The rear wheel of a driverless truck drives and steers. Its unit hangs from a shelf that rests on two upright walls, one on each side. This is the wall.

- Datum: steering axis at the top of the floor plate; x forward.
- The wall stands on the floor plate and meets a bulkhead at x 272.
- The shelf's underside is 240 mm up. Its M10 screws stand at x -160, -95, 0, 120 and 245, on a line 185 mm from the axis, and reach 20 mm below the shelf.
- The wheel pushes the shelf upward with up to 15 kN, shared by both walls, and pushes along x with up to 5.6 kN at the ground, 125 mm below the datum. It steers 90 degrees to each side, and there the same push acts along y.
- The turning unit sweeps a radius of 161 mm. Ballast begins 210 mm from the axis, and cables rise behind x -200.
- On one side of the truck a position switch, 11 mm thick, sits on the inner face, on two M4 screws at x ±10, 150 mm up. It must come within 6 mm of the unit without touching it.
- 400 a year, one design for both sides.

The load is unusual: the wheel tries to lift the shelf off its walls, so the screws carry the truck's rear end. Ten screws share 15 kN, 1.5 kN each on average. The push along x acts 365 mm below them and adds about 2 kN at the end screws. That is little for M10, provided that the thread is deep enough.

That makes the wall a thick plate tapped in its top edge. At 20 mm of S355 there are 5 mm of steel on each side of the thread, and the wall stands 175 to 195 mm from the axis. That puts the switch 3 mm from the turning unit and leaves 15 mm to the ballast. The threads are 23 mm deep for screws that enter 20.

The plate is laser-cut to 462 × 240 mm and welded to floor plate and bulkhead, which take the push along x. With the wheel steered right across, the same push bends the walls: 2.8 kN on each, 240 mm above the floor plate, makes 22 MPa at the foot even without the bulkhead's help, which is little for S355. It adds 1.1 kN to each screw, less than the push along x does at the end screws. Its rear end stops at x -190, short of the cables. The two M4 holes go right through, so the same wall serves left and right.

CAD program (CadQuery, mm):

```python
"""Bay wall.

x = 0 lies 1010 mm ahead of the steering axis, y = 0 in the middle of the wall's thickness,
and z = 0 on the ground, 125 mm below the top of the floor plate.
"""

import cadquery as cq

SIDES = (-1, 1)
PITCH = {3: 0.5, 4: 0.7, 5: 0.8, 6: 1, 8: 1.25, 10: 1.5, 12: 1.75, 16: 2, 20: 2.5}
FLOOR = 125
PLATE_REAR = -1200
DRIVE_X = -1010
BAY_T = 20
BAY_Y = 185
BAY_FRONT = -723
BULKHEAD_T = 15
SHELF_Z = 365
SHELF_HOLES = [(x, s * BAY_Y) for x in (-160, -95, 0, 120, 245) for s in SIDES]
INDEX_Z = 275  # a switch on the left bay wall sees the gearbox pass straight ahead
TIP_SENSOR_HOLES = (-10, 10)


def blind_thread(size, depth):
    """Tapped hole with the tap drill's run-on and point."""
    core = round(size - PITCH[size], 1)
    drilled = depth + 3 * PITCH[size]
    return (
        cq.Workplane("XZ")
        .polyline(
            [
                (0, 0),
                (size / 2, 0),
                (size / 2, -depth),
                (core / 2, -depth),
                (core / 2, -drilled),
                (0, -drilled - 0.3 * core),
            ]
        )
        .close()
        .revolve(360, (0, 0), (0, 1))
    )


wall = cq.Workplane("XY", origin=(PLATE_REAR, 0, FLOOR)).box(
    BAY_FRONT - BULKHEAD_T - PLATE_REAR, BAY_T, SHELF_Z - FLOOR, centered=(False, True, False)
)

thread = blind_thread(10, 23)
for x, y in SHELF_HOLES[::2]:
    wall = wall.cut(thread.translate((DRIVE_X + x, 0, SHELF_Z)))

wall = wall.cut(
    cq.Workplane("XZ", origin=(DRIVE_X, 0, INDEX_Z))
    .pushPoints([(x, 0) for x in TIP_SENSOR_HOLES])
    .circle(4 / 2)
    .extrude(BAY_T / 2, both=True)
)

result = wall
```
